We need a V0 insulating layer between two sets of four live strips, 250 V, in a relay socket. Datum: the lower clamps' screw row (y 0) and screw face (z 0), z toward the layer above; mm.

Below: strips with their top at z 40.4, at x ±3.175, ±9.525 by the clamps, moving to x ±2.2, ±6.6 at the blades, y 11.5. Contact leaves 0.4 thick lie on them at y 8.6. Each blade pushes up with 7 N. The clamps' cages, 4.8 square about the screws, must stop at z 18.5 when opened. They slide in wells 5.1 square at that height and 5.6 at the floor above. A guard on each opened cage stands up to z 22.3, with its near face at y -2.1.

Above: the next strips rest at z 45 and turn down beyond y 13.8; another plate follows at z 48.7.

Around: a room 24.6 wide with its floor at z 43.8. Fins 1.1 thick rise from it at x 0, ±6.35, up to y -3 and again from y 2.9. From y 4.85 each outer fin runs at 45° to x ±4.4.

200,000 a year.

The space between floor and next strips sets a plate 1.2 mm thick. I mould it in glass-filled V0 nylon, as it touches live metal on both faces. It is 24.3 mm wide and ends in fingers that pass the fins with 0.15 mm of play.

Four legs reach 25.3 mm down to the cages. They are cross-shaped, 4 mm over the arms and 1.5 mm thick at the root, which keeps them stiff without a thick lump that would sink. Draft thins the arms to about 1.1 mm at the tip.

Small posts, 1.5 x 1.2 mm, end 0.1 mm above each strip behind its clamp, and 0.1 mm above each leaf beside its blade. They take the 7 N push.

Ribs on top fill the gap between the two lengths of fin and reach the next plate at z 48.7. Their forked ends lap the fins by 1 mm, so there is no straight way from pole to pole.

CAD program (FreeCAD, mm):

```python
"""Short spacer. The brief's y 0, the screw row, is at y -17.2 here; x and z are the brief's."""

import FreeCAD as App
import Part
from FreeCAD import Vector
from math import copysign, radians, tan

LENGTH = 79
HEIGHT = 61
END = LENGTH / 2
WALL = 1.2
PLAY = 0.1
GAP = 0.15
DRAFT = 0.5  # degrees, on the deep moulded faces
SLOPE = tan(radians(DRAFT))
SIDES = (-1, 1)
COLUMNS = (-1.5, -0.5, 0.5, 1.5)
PITCH, SETBACK, RISE = 6.35, 8.4, 18.5
PARTITIONS = (-PITCH, 0, PITCH)
TIERS = {"NC": (-END + 2 * SETBACK, 0), "NO": (-END + SETBACK, RISE), "Common": (-END, 2 * RISE)}
SILL = 12.9
AXIS_IN = 5.5
POCKET, POCKET_UP = 4.85, 2.35  # guides the cage and the screw's head
BLADE_T, BLADE_PITCH, FIRST_ROW = 0.5, 4.4, -5.7
ROWS = {tier: FIRST_ROW + d for tier, d in zip(TIERS, (0, 4.1, 10.4))}
FLOOR_Z, ROOM_END = 43.8, 30.2  # room for the strips
CELL_WALL = 1
FIN_W = PITCH - POCKET - 2 * (FLOOR_Z - RISE - POCKET_UP) * SLOPE  # the middle tier's partitions run on as fins
FIN_FROM = -14.3
FIN_TO = ROWS["Common"] + 2.2
PARTITION_TO = -20.2
FORK_W, FORK_L, FORK_LAP = 3.3, 2.2, 1  # ends of the spacers' ribs, which straddle the fins
INNER = 1.5 * PITCH + POCKET / 2 + (HEIGHT - POCKET_UP) * SLOPE
STRIP_T = 0.8
STRIP_R = 0.7
DROP = (BLADE_T + STRIP_T) / 2
RUN_END = DROP + STRIP_T / 2 + STRIP_R
JOG_ANGLE = 45  # at which a strip moves from terminal pitch to blade pitch
JOG_Y = -12.35
RUN_Z = {"NC": 39.6, "NO": FLOOR_Z + WALL, "Common": 2 * RISE + SILL}
POST, PAD_BEHIND, PAD_BEFORE = (1.5, WALL), 4.4, 2.9  # pads on a strip, from its screw and from its blade
LEG = (4, 1.5)
LEG_SHIFT = 0.4
JAW_T = 0.4


def drafted(width, y0, y1, x, root, tip, slope=SLOPE):
    """Block from y0 to y1, centred on x, which narrows from z = root to z = tip."""
    height = abs(tip - root)
    w, d, inset = width / 2, (y1 - y0) / 2, height * slope
    # a wedge narrows along its y axis, which is then turned up or down
    block = Part.makeWedge(-w, 0, -d, -d + inset, -w + inset,
                           w, height, d, d - inset, w - inset)
    turn = 90 if tip > root else -90
    block.Placement = App.Placement(Vector(x, (y0 + y1) / 2, root), App.Rotation(Vector(1, 0, 0), turn))
    return block


def span(width, y0, y1, x, z):
    """Plain block from y0 to y1, centred on x, as thick as the plate."""
    return Part.makeBox(width, y1 - y0, WALL, Vector(x - width / 2, y0, z))


def room_width(z):
    """Between the housing's side walls."""
    return 2 * (INNER - (HEIGHT - z) * SLOPE)


def lane(column, width, y0, y1, z):
    """Plan of a groove that moves from terminal pitch to blade pitch."""
    x0, x1 = column * PITCH, column * BLADE_PITCH
    run = abs(x0 - x1) / tan(radians(JOG_ANGLE))
    mitre = copysign(tan(radians(JOG_ANGLE) / 2), column)
    right, left = ([Vector(x0 + d, y0, z), Vector(x0 + d, JOG_Y + d * mitre, z),
                    Vector(x1 + d, JOG_Y + run + d * mitre, z), Vector(x1 + d, y1, z)]
                   for d in (width / 2, -width / 2))
    points = right + left[::-1]
    return Part.Face(Part.makePolygon(points + points[:1]))


def posts(places, size, root, tip):
    """Drafted posts that reach down from z = root to z = tip."""
    return [drafted(size[0], y - size[1] / 2, y + size[1] / 2, x, root, tip) for x, y in places]


under = "NC"
over = "NO"
front, rear = PARTITION_TO - FORK_LAP, FIN_FROM + FORK_LAP
rib_top = RUN_Z["Common"] - WALL

base = RUN_Z[over] - WALL
width = room_width(base) - 2 * GAP
slot_w = FIN_W + 2 * GAP

# the plate ends in four fingers each way, between the housing's fins
plate = span(width, front, ROWS[over] - RUN_END, 0, base)
slots = [span(slot_w, -ROOM_END - GAP, PARTITION_TO + GAP, x, base) for x in PARTITIONS]
slots.append(span(slot_w, FIN_FROM - GAP, FIN_TO, 0, base))
for column in SIDES:
    slots.append(lane(column, slot_w, FIN_FROM - GAP, FIN_TO, base).extrude(Vector(0, 0, WALL)))
plate = plate.cut(slots)

# ribs beside the strips, with forked ends
rib_z = base + WALL
ribs, clearances = [], []
for x in PARTITIONS:
    ribs.append(drafted(WALL, front, rear, x, rib_z, rib_top))
    ribs.append(drafted(FORK_W, front, front + FORK_L, x, rib_z, rib_top))
    ribs.append(drafted(FORK_W, rear - FORK_L, rear, x, rib_z, rib_top))
    # the forks' slots widen as the ribs narrow
    clearances.append(drafted(slot_w, -ROOM_END - GAP, PARTITION_TO + GAP, x, rib_z, rib_top, -SLOPE))
    clearances.append(drafted(slot_w, FIN_FROM - GAP, FIN_TO, x, rib_z, rib_top, -SLOPE))
for side in SIDES:
    ribs.append(drafted(CELL_WALL, front, rear, side * (width - CELL_WALL) / 2, rib_z, rib_top))
ribs = ribs[0].multiFuse(ribs[1:]).cut(clearances)

# cross-shaped legs that stop the cages, and pads on the strips
end, top = TIERS[under]
axis_y, strip = end + AXIS_IN, RUN_Z[under] + STRIP_T + PLAY
supports = []
for arm in (LEG, LEG[::-1]):
    supports += posts([(c * PITCH, axis_y + LEG_SHIFT) for c in COLUMNS], arm, base, top + RISE)
supports += posts([(c * PITCH, axis_y + PAD_BEHIND) for c in COLUMNS], POST, base, strip)
pads = [(c * BLADE_PITCH, ROWS[under] - PAD_BEFORE) for c in COLUMNS]
supports += posts(pads, POST, base, strip + JAW_T)

result = plate.multiFuse([ribs] + supports).removeSplitter()
Part.show(result)
```
